An underwater vehicle of about 61 kg is carried by two people and hoisted on two hooks by grips along its back. Design the grip.
- It stands on a round hull 190.5 mm in diameter. The hull offers four M5 threads, 57 mm fore and aft of the grip's middle and 14 mm to each side, all vertical.
- In a swell, one hook pulls straight up at mid-grip with 720 N.
- A gloved hand must pass under it.
- Sea water, sun and deck knocks; it must not need painting.
- 120 a year. The buyer won't pay for a mould in the first year.

Strength at mid-grip sets the bar. The legs hold its ends partly fixed, so the bending moment is about 0.6 x 720 x 114 / 4 = 12 N·m. A round bar of 17 mm has a section modulus of 482 mm³, which gives 25 MPa. Printed PA12 breaks at roughly 45 MPa, so the margin is fair but should be proved by a pull test on wet parts.

PA12 printed from powder needs no mould and no paint. The bar rises 55 mm above the hull, leaving 38 mm under it for a glove. Its corners bend at 15 mm radius.

The legs stand 114 mm apart, straight over the screw pairs, and flare into round feet 40 mm across. The feet are hollowed to the hull's radius so that they bear all over. Pockets 9.5 mm wide cut into the flares let the screw heads and a key reach the feet.

The model, in CadQuery:

```python
"""Handle. X runs forward and Z is up; the origin lies on the hull's axis, below the grip's middle."""

import cadquery as cq

CLEAR = {3: 3.4, 4: 4.5, 5: 5.5}


def corners(a, b):
    return [(-a, -b), (a, -b), (a, b), (-a, b)]


HULL_R = 190.5 / 2
HANDLE_SPAN = 114  # also the distance between the hull's fore and aft pairs of threads
HANDLE_H, HANDLE_D, HANDLE_BEND = 55, 17, 15
HANDLE_FOOT_D, HANDLE_FOOT_Z, HANDLE_SCREW_Y = 40, 101, 14
HANDLE_SCREWS = corners(HANDLE_SPAN / 2, HANDLE_SCREW_Y)

top, half = HULL_R + HANDLE_H - HANDLE_D / 2, HANDLE_SPAN / 2

path = (
    cq.Workplane("XZ")
    .moveTo(-half, HULL_R)
    .lineTo(-half, top - HANDLE_BEND)
    .tangentArcPoint((-half + HANDLE_BEND, top), relative=False)
    .lineTo(half - HANDLE_BEND, top)
    .tangentArcPoint((half, top - HANDLE_BEND), relative=False)
    .lineTo(half, HULL_R)
)
grip = cq.Workplane("XY", origin=(-half, 0, HULL_R)).circle(HANDLE_D / 2).sweep(path)

foot = (
    cq.Workplane("XY")
    .circle(HANDLE_FOOT_D / 2)
    .extrude(-10)
    .union(cq.Workplane(obj=cq.Solid.makeCone(HANDLE_FOOT_D / 2, HANDLE_D / 2 + 2, 3)))
    .union(cq.Workplane(obj=cq.Solid.makeCone(HANDLE_D / 2 + 4, HANDLE_D / 2 - 1, 9)))
)
hull = cq.Workplane("YZ").circle(HULL_R).extrude(HANDLE_SPAN, both=True)

seat_d, seat_h = 9.5, 8
handle = (
    grip
    .union(foot.translate((-half, 0, HANDLE_FOOT_Z)))
    .union(foot.translate((half, 0, HANDLE_FOOT_Z)))
    .cut(hull)
    .copyWorkplane(cq.Workplane("XY", origin=(0, 0, HANDLE_FOOT_Z + seat_h)))
    .pushPoints(HANDLE_SCREWS)
    .cboreHole(CLEAR[5], seat_d, seat_h, depth=seat_h + 10)
)

result = handle
```
